We need a gripping surface for the fingers of a desktop humanoid. There are four on each robot, so 240 a year.

It covers one flat plastic fingertip, 35.5 mm long, 41 mm wide at the root and 28 mm at the tip, where the corners have a radius of 12 mm. Take the middle of the root edge as datum, with y towards the root. At that edge the finger steps up by 4.5 mm, and the pad butts against the step.

A 2 mm high keel stands on that face, 37 mm wide at the root and 24 mm at the tip, and ends 2 mm short of the tip. Four 2 mm tapping screws enter it at (±10, −10) and (±5.5, −25.5). Their heads are 3.8 mm across and 1.65 mm high, and must not touch what is held. Glue bonds the pad over its whole face; the screws hold it while the glue cures, and stop an edge from peeling.

The hand lifts 0.1 kg, but a stalled drive squeezes with 103 N. Expect handling with greasy fingers.

Greasy hands point to nitrile rubber, and 240 equal pieces a year justify one small press mould. The grooves and screw seats form in the cavity, and the pocket on the core.

The thickness adds up from the screws: 2 mm for the keel, 1.5 mm of rubber clamped under each head, 1.65 mm for the head and 0.85 mm above it. That makes 6 mm, and keeps steel off the object.

The outline follows the fingertip. The pocket has 0.15 mm of room round the keel, which locates the pad and takes sideways pull off the screws. It is open at the root, so the keel doesn't stop a pull towards the tip, as when the hand lifts. The glue takes that: even 103 N over some 1170 mm² is only 0.09 MPa.

Two grooves, 1.5 mm wide and 1 mm deep, give the face edges to grip with: one runs 2.8 to 3.8 mm inside the outline, the other round an island in the middle. The free outer edges are rounded by 2 mm.

The part in FreeCAD (millimetres):

```python
"""Finger pad."""

import math

import FreeCAD as App
import Part
from FreeCAD import Vector

FIT = 0.3
M2_CLEAR = 2.4
M2_HEAD_ROOM = 4.5
KEEL, KEEL_INSET, RUBBER_GRIP = 2, 3, 1.5  # the keel stiffens the fingertip, locates the pad and lengthens the screws' threads
BLADE_L = 35.5
BLADE_ROOT = 20.5
BLADE_TIP = 14
BLADE_R = 12
PAD_T, PAD_GROOVE, PAD_RING, PAD_ISLAND = 6, (1.5, 1), 3.5, (-6, 6, -21, -8)
PAD_SCREWS = [(x * s, y) for x, y in ((10, -10), (5.5, -25.5)) for s in (-1, 1)]


def outline(corners, z):
    """A face through corners: (u, v) is sharp, (u, v, r) is rounded."""
    points = [Vector(corner[0], corner[1], z) for corner in corners]
    starts, ends, arcs = [], [], []
    for k, corner in enumerate(corners):
        point = points[k]
        r = corner[2] if len(corner) == 3 else 0
        if not r:
            starts.append(point)
            ends.append(point)
            arcs.append(None)
            continue
        back = (points[k - 1] - point).normalize()
        ahead = (points[(k + 1) % len(points)] - point).normalize()
        half = back.getAngle(ahead) / 2
        reach = r / math.tan(half)
        middle = point + (back + ahead).normalize() * (r / math.sin(half) - r)
        starts.append(point + back * reach)
        ends.append(point + ahead * reach)
        arcs.append(Part.Arc(starts[k], middle, ends[k]).toShape())
    edges = []
    for k, arc in enumerate(arcs):
        if arc:
            edges.append(arc)
        edges.append(Part.LineSegment(ends[k], starts[(k + 1) % len(starts)]).toShape())
    return Part.Face(Part.Wire(edges))


def rect(u0, u1, v0, v1, r=0):
    return [(u0, v0, r), (u1, v0, r), (u1, v1, r), (u0, v1, r)]


def both_ways(corners):
    """Half an outline and its mirror image."""
    return [*corners, *[(-u, *rest) for u, *rest in reversed(corners)]]


def prism(corners, start, end):
    """Extrudes an outline between two heights."""
    return outline(corners, start).extrude(Vector(0, 0, end - start))


def rounds(centres, d, start, end):
    """Cylinders between two heights."""
    return [Part.makeCylinder(d / 2, end - start, Vector(x, y, start)) for x, y in centres]


def blade_outline(inset=0):
    """The fingertip, from its root down."""
    return both_ways([(BLADE_ROOT - inset, -inset), (BLADE_TIP - inset, inset - BLADE_L, BLADE_R - inset)])


def blade_keel(gap=0):
    (root_x, _), tip = blade_outline(KEEL_INSET - 1 - gap)[:2]
    return both_ways([(root_x, 0), tip])


width, depth = PAD_GROOVE
pad = prism(blade_outline(), 0, PAD_T)
pad = pad.makeFillet(2, [e for e in pad.Edges if e.CenterOfMass.z > PAD_T - 0.01 and e.CenterOfMass.y < -1])
for outside, inside in (
    (blade_outline(PAD_RING), blade_outline(PAD_RING + width)),
    (rect(*PAD_ISLAND, 3), rect(*[v + way * width for v, way in zip(PAD_ISLAND, (1, -1, 1, -1))], 3 - width)),
):
    pad = pad.cut(prism(outside, PAD_T - depth, PAD_T).cut(prism(inside, PAD_T - depth, PAD_T)))  # grip groove
for hole in rounds(PAD_SCREWS, M2_CLEAR, 0, PAD_T):
    pad = pad.cut(hole)
pad = pad.cut(prism(blade_keel(FIT / 2), 0, KEEL))
for hole in rounds(PAD_SCREWS, M2_HEAD_ROOM, KEEL + RUBBER_GRIP, PAD_T):
    pad = pad.cut(hole)

result = pad.removeSplitter()
Part.show(result)
```
